- Carries one free-rolling wheel of a wall printer and turns with it in a single bearing. Datum: the bearing's inboard face, distances outward in mm.
- Bearing: bore 15, from 0 to 15.9, inner ring 22.5 outside. Inboard of it, a circlip's lugs reach in to 26 diameter.
- Wheel hub: bore 15, from 15.9 to 39.65, with a through keyway for a 5 mm key. The hub must be drawn tight against the bearing from its outer side.
- Load: 200 N at 45.7, when the machine rocks onto two wheels. Speed is about 15 rpm.
- Dry rooms; 600 a year.

The wheel overhangs its bearing, so bending comes first. At the bearing's middle the lever is 37.7 mm, and 200 × 37.7 over a section modulus of 331 mm³ gives 23 MPa. At the start of the key seat it is 200 × 24.7/259 = 19 MPa. C45 carries that easily at the 15 mm the bores ask for.

I turn it from bar and part it off. A head 20 mm across and 4 mm thick bears on the inner ring and stays clear of the circlip's lugs. The bearing seat is a full 15 mm. Beyond it the shaft is 0.03 mm smaller, so the hub slides on by hand.

The shaft ends at 39.15, half a millimetre inside the hub's face. The washer of an end screw therefore presses on the hub and clamps hub, inner ring and head together. An M6 thread 14 mm deep takes that screw.

The key seat is 14 mm long and 3 mm deep, milled at 21 to 35, wholly inside the hub. The axle is blackened.

The model, in OpenSCAD:

```openscad
// Stub axle.

$fn = 96;

PITCH = 1;  // M6, ISO metric coarse
TAP_DRILL = 5;
KEY_SEAT = 3;
LEAD_IN = 0.5;
SLIP = 0.03;  // SLIP comes off a shaft where a hub slides on
GAUGE = 440;
WHEEL_W = 32;
HUB_WEB = 10;
DECK_X = 390;
BLOCK_T = 25.4;
BLOCK_X = DECK_X / 2 - BLOCK_T / 2;
AXLE_D = 15;
WHEEL_BEARING_W = 15.9;
STUB_HEAD_D = 20;
STUB_HEAD_L = 4;
HUB_BOSS_L = GAUGE / 2 - WHEEL_W / 2 - BLOCK_X - WHEEL_BEARING_W / 2;
AXLE_SEAT_L = WHEEL_BEARING_W + HUB_BOSS_L + HUB_WEB - 0.5;  // ends short, so that the washer clamps the hub
WHEEL_KEY = [14, 5];  // length and width
WHEEL_KEY_AT = 28;  // from the shoulder
AXLE_TAP = 14;
eps = 0.01;

function drill_point(d) = d / 2 / tan(59);

// A blind thread, with the tap drill three pitches deeper.
module tapped(d, depth) {
    core = TAP_DRILL;
    floor_z = -depth - 3 * PITCH;
    rotate_extrude()
        polygon([
            [0, eps], [d / 2, eps], [d / 2, -depth], [core / 2, -depth],
            [core / 2, floor_z], [0, floor_z - drill_point(core)]
        ]);
}

// A seat for a DIN 6885 A key, along x, from the shaft's skin down.
module key_seat(length, width) {
    translate([0, 0, -KEY_SEAT])
        linear_extrude(KEY_SEAT + eps)
            hull()
                for (side = [-1, 1])
                    translate([side * (length - width) / 2, 0])
                        circle(d = width);
}

// The turned end that carries a bearing and a wheel, as [radius, z] from the shoulder out.
function axle_end(shoulder) =
    let (
        r = AXLE_D / 2,
        slip = (AXLE_D - SLIP) / 2,
        step = shoulder + WHEEL_BEARING_W - LEAD_IN,
        end = shoulder + AXLE_SEAT_L
    )
    [
        [r, shoulder], [r, step], [slip, step + LEAD_IN],
        [slip, end - LEAD_IN], [slip - LEAD_IN, end], [0, end]
    ];

function stub_axle_outline() = concat(
    [[0, -STUB_HEAD_L], [STUB_HEAD_D / 2, -STUB_HEAD_L], [STUB_HEAD_D / 2, 0]],
    axle_end(0)
);

difference() {
    rotate_extrude()
        polygon(stub_axle_outline());
    translate([AXLE_D / 2, 0, WHEEL_KEY_AT])
        rotate([0, 90, 0])
            key_seat(WHEEL_KEY[0], WHEEL_KEY[1]);
    translate([0, 0, AXLE_SEAT_L])
        tapped(6, AXLE_TAP);
}
```
